- Job: pass the torque of a small toy motor to the first wheel of its reducer.
- Motor shaft: 2 mm, steel, knurled. It ends 9.4 mm from the motor's front face.
- Mating wheel: nylon, 34 teeth, module 0.5, pressure angle 20 degrees, profile shift -0.4. Its axis is 10.75 mm away, and its teeth lie from 7.1 to 9.1 mm from the motor's front face.
- The case wall is 9.8 mm from that face.
- Speed 7,350 rpm, both ways. Torque 0.7 mNm in use, 3.2 mNm at stall.
- It is fitted once and never comes off.
- Greased, quiet enough for a classroom.
- 20,000 a year.

A centre distance of 10.75 mm at module 0.5 makes 43 teeth in all, so 9 are left for the pinion. So few teeth would be undercut at the root. A shift of +0.4 removes most of that and balances the wheel's -0.4, so the distance holds.

The shift also moves the root out to 3.7 mm diameter, which leaves 0.88 mm of wall round the shaft. Unshifted, it would be 0.68 mm.

Acetal against nylon runs quietly, and the load is small: 3.2 mNm at 2.25 mm radius is 1.4 N at stall. The teeth can be moulded, where brass would have to be cut.

The bore is 1.94 mm, 0.06 mm tight. That strains the plastic by 3%, and it will relax in time, so I count on the knurl as well. A chamfer starts it on the shaft.

At 2.6 mm long it ends flush with the shaft and overlaps the wheel by 0.3 mm on each side.

CAD program (CadQuery, mm):

```python
"""Motor pinion. Z = 0 is its chamfered end, 6.8 mm from the motor's front face; +Z points away from the motor."""

from math import acos, cos, degrees, pi, radians, sin, tan
import cadquery as cq

TIGHT = 0.06
SHAFT_D = 2
MODULE, SHIFT, BACKLASH, PINION_ADDENDUM = 0.5, 0.4, 0.08, 0.9
PINION_TEETH = 9
OUTPUT_W = 2.3
GEAR_GAP = 0.3


def polar(radius, angle):
    return radius * cos(radians(angle)), radius * sin(radians(angle))


def spur(teeth):
    """Involute outline with a tooth on +X, shifted out."""
    pitch, pressure = MODULE * teeth / 2, radians(20)
    base, tip, root = pitch * cos(pressure), pitch + MODULE * (PINION_ADDENDUM + SHIFT), pitch - MODULE * (1.2 - SHIFT)
    involute = lambda angle: tan(angle) - angle
    thickness = MODULE * (pi / 2 + 2 * SHIFT * tan(pressure)) - BACKLASH / 2
    half = lambda r: degrees(thickness / 2 / pitch + involute(pressure) - involute(acos(min(base / r, 1))))
    middle = base + (tip - base) * 0.45
    step = 360 / teeth
    outline = cq.Workplane("XY").moveTo(*polar(root, -half(base)))
    for k in range(teeth):
        angle = k * step
        outline = (
            outline.lineTo(*polar(base, angle - half(base)))
            .threePointArc(polar(middle, angle - half(middle)), polar(tip, angle - half(tip)))
            .lineTo(*polar(tip, angle + half(tip)))
            .threePointArc(polar(middle, angle + half(middle)), polar(base, angle + half(base)))
            .lineTo(*polar(root, angle + half(base)))
        )
        if k < teeth - 1:
            outline = outline.lineTo(*polar(root, angle + step - half(base)))
    return outline.close()


def bore(d, length, chamfer):
    """A straight seat from Z = 0, with a chamfer at its mouth."""
    return (
        cq.Workplane("XZ")
        .polyline([(0, 0), (d / 2 + chamfer, 0), (d / 2, chamfer), (d / 2, length), (0, length)])
        .close()
        .revolve(360, (0, 0, 0), (0, 1, 0))
    )


result = (
    spur(PINION_TEETH)
    .extrude(OUTPUT_W + GEAR_GAP)
    .cut(bore(SHAFT_D - TIGHT, OUTPUT_W + GEAR_GAP, 0.3))
)
```
